A clamp's handle has two steel sides under one plastic grip; this is the far one. Origin: the handle's pivot, on the clamp's centre plane. x runs rearwards and z up, with the handle closed.

- 5 mm rivets at (0, 0) and, for the link, at (24, -9). There the inner face lies 6.8 mm from the centre plane.
- A slider 13.2 mm wide works between the sides from x = 53 to 75, and wants more side clearance than the pivots give.
- Closed stop: the top of a 2.5 mm wall at z = -9, from x = 68.5 rearwards, its inner face 6.8 mm from the centre plane.
- Grip pocket: z = -3.5 to 7.3 at x = 78, tapering to -3.2 to 2.7 at x = 107.5, and from there to -3.0 to -0.7 at x = 126.5. A catch window in its floor runs from x = 95.2 to 100.8. Ahead of x = 85 the floor is cut away.
- Hand load: 250 N at x = 131.5, shared by both sides.
- 50,000 a year.

The hand load bends the side. Where it enters the grip, just ahead of the stop, it is only 8.7 mm deep: 125 N × 53.5 mm = 6.7 N m on 2.5 mm strip gives about 210 MPa. C45, hardened, carries that and resists wear where the side lands on the wall.

A progressive die makes it from strip. Between pivots and grip the side steps outward by 1.3 mm, so the slider has up to 1.5 mm beside it and not 0.2. It then steps back in line with the wall. The bends are only 16 degrees, with an inner radius of 3.75 mm, 1.5 times the thickness.

A foot 4.5 mm long reaches down to z = -9 and meets the wall steel on steel, so the plastic grip isn't the stop. Behind it the side becomes a tapered tang. A 0.6 mm barb underneath, with its ramp facing rearwards, snaps into the grip's window.

CAD program (OpenSCAD, mm):

```openscad
// Far handle side. Here y is up, and the brief's origin lies at x = -15.5, y = 53.5.
// z = 0 is the inner face at the pivots, 6.8 mm from the clamp's centre plane; -z points outward.

$fn = 96;

STRIP = 2.5;
HANDLE_PIVOT = [-15.5, 53.5];
LINK_PIVOT = [8.5, 44.5];
RIVET_D = 5;
WALL_TOP = 44.5;
GRIP_X = 60.5;
CORE_X = 62.5;
THROAT = [CORE_X, 50, 60.8];  // x, floor, roof
TANG_END = [92, 50.3, 56.2];
BARB_X = 80;
BARB_L = 5;
BARB_H = 0.6;
FOOT_X = [63, 67.5];
BARB_Z = THROAT[1] + (TANG_END[1] - THROAT[1]) * (BARB_X - CORE_X) / (TANG_END[0] - CORE_X);

// Corners are [x, y] or [x, y, fillet radius]
TANG = [
    [FOOT_X[0], WALL_TOP, 1.3],
    [FOOT_X[1], WALL_TOP, 1.3],
    [FOOT_X[1] + 0.5, THROAT[1] + 0.1, 1.3],
    [BARB_X, BARB_Z],
    [BARB_X, BARB_Z - BARB_H],
    [BARB_X + BARB_L, BARB_Z + 0.1],
    [TANG_END[0], TANG_END[1], 1.5],
    [TANG_END[0], TANG_END[2], 1.5],
    [CORE_X, THROAT[2]]
];
HANDLE = concat(
    [[-22, 49.3, 6], [9, 36.3, 7], [28, 48.3, 20], [FOOT_X[0], 52.2, 1.3]],
    TANG,
    [[GRIP_X - 0.6, 62.6, 1.5], [42, 62.8, 100], [10, 61.4, 80], [-22, 59.2, 5.5]]
);

JOGGLE_X = [12, 56.5];
JOGGLE_ANGLE = 16;
JOGGLE_R = 1.5 * STRIP;
JOGGLE_FLAT = 3.3;
JOGGLE = (2 * JOGGLE_R + STRIP) * (1 - cos(JOGGLE_ANGLE)) + JOGGLE_FLAT * sin(JOGGLE_ANGLE);

function unit(v) = v / norm(v);

// Points of the arc that rounds corner p between its neighbours a and b
function fillet(a, p, b, r) =
    let (
        u = unit(a - p),
        v = unit(b - p),
        half = acos(u * v) / 2,
        centre = p + unit(u + v) * r / sin(half),
        start = p + u * r / tan(half) - centre,
        from = atan2(start[1], start[0]),
        turn = (u[0] * v[1] - u[1] * v[0] < 0 ? 1 : -1) * (180 - 2 * half),
        steps = max(6, ceil($fn * abs(turn) / 360))
    )
    [for (i = [0:steps]) centre + r * [cos(from + turn * i / steps), sin(from + turn * i / steps)]];

module outline(corners) {
    n = len(corners);
    xy = [for (c = corners) [c[0], c[1]]];
    polygon([
        for (i = [0:n - 1])
            each len(corners[i]) > 2
                ? fillet(xy[(i + n - 1) % n], xy[i], xy[(i + 1) % n], corners[i][2])
                : [xy[i]]
    ]);
}

a = JOGGLE_ANGLE;
tight = JOGGLE_R;
wide = JOGGLE_R + STRIP;
end = TANG_END[0] + 1;
run = JOGGLE / tan(a);
shift = STRIP * tan(a / 2);
up = JOGGLE_X[0] + wide * tan(a / 2);
down = JOGGLE_X[1] + tight * tan(a / 2);
inside = [
    [-30, 0],
    [up, 0, wide],
    [up + run, JOGGLE, tight],
    [down, JOGGLE, tight],
    [down + run, 0, wide],
    [end, 0]
];
outside = [
    [end, STRIP],
    [down + run + shift, STRIP, tight],
    [down + shift, JOGGLE + STRIP, wide],
    [up + run - shift, JOGGLE + STRIP, wide],
    [up - shift, STRIP, tight],
    [-30, STRIP]
];

intersection() {
    linear_extrude(4 * STRIP, center = true)
        difference() {
            outline(HANDLE);
            for (pivot = [HANDLE_PIVOT, LINK_PIVOT])
                translate(pivot) circle(d = RIVET_D);
        }
    // the joggled strip, seen from above
    rotate([-90, 0, 0])
        linear_extrude(80)
            outline(concat(inside, outside));
}
```
